A small toy car is pushed along by two wheels on a turntable, and each needs a grippy tread. The wheel's hub is hard ABS with a rim 14.4 mm across and 4 mm wide. Each edge of the rim has eight notches, 1.6 mm wide and 0.7 mm deep. The axle runs 9 mm above the floor. The wheel turns in a 5.2 mm wide slot of a cover, with the rim in its middle.

Each wheel carries about 1 N and pushes with up to 0.8 N. When the car meets a wall, the turntable swings and the tread scrubs sideways over smooth floors, which it shouldn't mark. The middle of the tread should carry the load, since the steering depends on its distance from the pivot. A child must not be able to pull the tread off. Yearly need: 400,000.

A loose ring could be pulled off, so the tread is TPE moulded straight over the ABS hub. It flows into the sixteen notches, which lock it against turning. They don't hold it against a child's pull, since the tread lifts out of them when stretched by about 10%. The TPE must therefore be a grade made to bond to ABS. Moulding it in place also saves a fitting step on 400,000 wheels.

The axle height sets the outside at 18 mm. That leaves 1.8 mm of TPE over the rim, enough for grip without a soft, wandering tread. The tyre is 4 mm wide like the rim, and so has 0.6 mm to each side of the cover's slot.

The tread is slightly crowned: full size in the middle and 0.1 mm lower in radius toward the sides, with the corners cut back by another 0.5 mm. The load thus stays near the middle, where the steering needs it, and the edges don't catch when the wheel scrubs round. There is no pattern, since the floors are smooth.

The part in CadQuery (millimetres):

```python
"""Drive tyre. Moulded over the wheel. The axle lies along z; z = 0 is the hub's inner end, and the tyre begins 1.5 mm from it."""

import cadquery as cq

DRIVE_WHEEL_D = 18
DRIVE_WHEEL_WIDTH = 5.5
DRIVE_TYRE_WIDTH = 4

HUB_R, HUB_KEYS, TREAD_Z = 7.2, 8, DRIVE_WHEEL_WIDTH - DRIVE_TYRE_WIDTH / 2

r, w, inner = DRIVE_WHEEL_D / 2, DRIVE_WHEEL_WIDTH, DRIVE_WHEEL_WIDTH - DRIVE_TYRE_WIDTH

tyre = (
    cq.Workplane("XZ")
    .polyline([
        (HUB_R - 0.1, inner), (r - 0.6, inner), (r - 0.1, inner + 0.7), (r, TREAD_Z),
        (r - 0.1, w - 0.7), (r - 0.6, w), (HUB_R - 0.1, w), (HUB_R, TREAD_Z),
    ])
    .close()
    .revolve(360, (0, 0), (0, 1))
)

# Notches in the hub's rim key the tyre.
outer_keys = (
    cq.Workplane(cq.Plane(origin=(0, 0, w), xDir=(1, 0, 0), normal=(0, 0, -1)))
    .polarArray(HUB_R + 0.15, 180 / HUB_KEYS, 360, HUB_KEYS)
    .rect(1.7, 1.6)
    .extrude(w - TREAD_Z, taper=3)
)
inner_keys = (
    cq.Workplane("XY")
    .workplane(offset=inner)
    .polarArray(HUB_R + 0.15, 0, 360, HUB_KEYS)
    .rect(1.7, 1.6)
    .extrude(TREAD_Z - 0.5 - inner, taper=3)
)

result = tyre.union(outer_keys).union(inner_keys)
```
